Turned by a crank arm outside the frame, this shaft drives a bevel gear inside a hand drill. Distances run outward from the spindle's axis, which it crosses at 90°.

- Bearings: 10.00 mm bore from 9 beyond the axis to 6.5 out; 12.00 mm bore from 29 to 49.5. The shaft enters from outside.
- Gear: 10 mm bore, from 7 to 28.95, located by the shaft. A 4 mm spring pin crosses it at 12.
- Arm: brass eye from 49.6 to 56.6 with an 8 mm square hole. It is never taken off again.
- Load: 100 N on the handle, 81 mm from the shaft's axis and 116 mm out, in any direction.
- Fitted by one man with bench tools.

The arm stays on for good, so the shaft's own end is peened over it. That calls for a soft steel, and S355 bar is soft enough and still strong. No nut or key is needed.

Diameters step up outward, 9.96 then 11.96 mm, so the shaft passes through the outer bearing and the gear into the inner one. The step at 28.95 locates the gear. The inner end stops at 8 mm past the axis, 1 mm inside its bearing.

The 8 mm square takes the handle's whole load. With 100 N acting 66 mm beyond its root, bending is 78 MPa and torsion 76 MPa, together about 153 MPa, well under yield. The square leaves a 2 mm shoulder at each flat for the arm to sit on. The peened head spreads to 10.5 mm and stands 1 mm high.

CAD program (CadQuery, mm):

```python
"""Crank shaft."""

import cadquery as cq

RUN = 0.04  # clearance of a journal, off the shaft
END_PLAY, FLOAT = 0.15, 0.05  # of each shaft, and the part of it that lies behind the gear
SEAT_EDGE = 0.3
JOURNAL_D, CRANK_JOURNAL_D = 10, 12
GEAR_PIN_D = 4
BOSS_FROM = 29
BOSS_TO = 49.5
GEAR_TEETH = 24
GEAR_HUB_END = BOSS_FROM - FLOAT
GEAR_PIN_Z, GEAR_PIN_ANGLE = 12, 3.5 * 360 / GEAR_TEETH  # in line with two tooth gaps, for drill and punch
EYE_T = 7
ARM_BACK = BOSS_TO + END_PLAY - FLOAT
ARM_FACE = ARM_BACK + EYE_T
PEEN_W, PEEN_H, PEEN_R = 10.5, 1, 2.5
SQUARE, SHAFT_END = 8, -8  # the shaft's inner end runs in the inner bearing


def make_shaft_blank(end=ARM_FACE, square=SQUARE):
    """The crank shaft before its square end is peened: inner journal and the gear's seat in one, outer journal and square."""
    seat, journal = (JOURNAL_D - RUN) / 2, (CRANK_JOURNAL_D - RUN) / 2
    profile = [
        (0, SHAFT_END),
        (seat - SEAT_EDGE, SHAFT_END),
        (seat, SHAFT_END + SEAT_EDGE),
        (seat, GEAR_HUB_END),
        (journal - SEAT_EDGE, GEAR_HUB_END),
        (journal, GEAR_HUB_END + SEAT_EDGE),
        (journal, ARM_BACK),
        (0, ARM_BACK),
    ]
    shaft = cq.Workplane("XZ").polyline(profile).close().revolve(360, (0, 0, 0), (0, 1, 0))
    square_end = cq.Workplane("XY", origin=(0, 0, ARM_BACK)).rect(square, square).extrude(end - ARM_BACK)
    pin_hole = (
        cq.Workplane("YZ", origin=(0, 0, GEAR_PIN_Z))
        .circle(GEAR_PIN_D / 2)
        .extrude(JOURNAL_D / 2, both=True)
        .rotate((0, 0, 0), (0, 0, 1), GEAR_PIN_ANGLE)
    )
    return shaft.union(square_end).cut(pin_hole)


peen = (
    cq.Workplane("XY", origin=(0, 0, ARM_FACE))
    .rect(PEEN_W, PEEN_W)
    .extrude(PEEN_H)
    .edges("|Z")
    .fillet(PEEN_R)
    .faces(">Z")
    .edges()
    .fillet(0.9 * PEEN_H)
)

result = make_shaft_blank().union(peen)
```
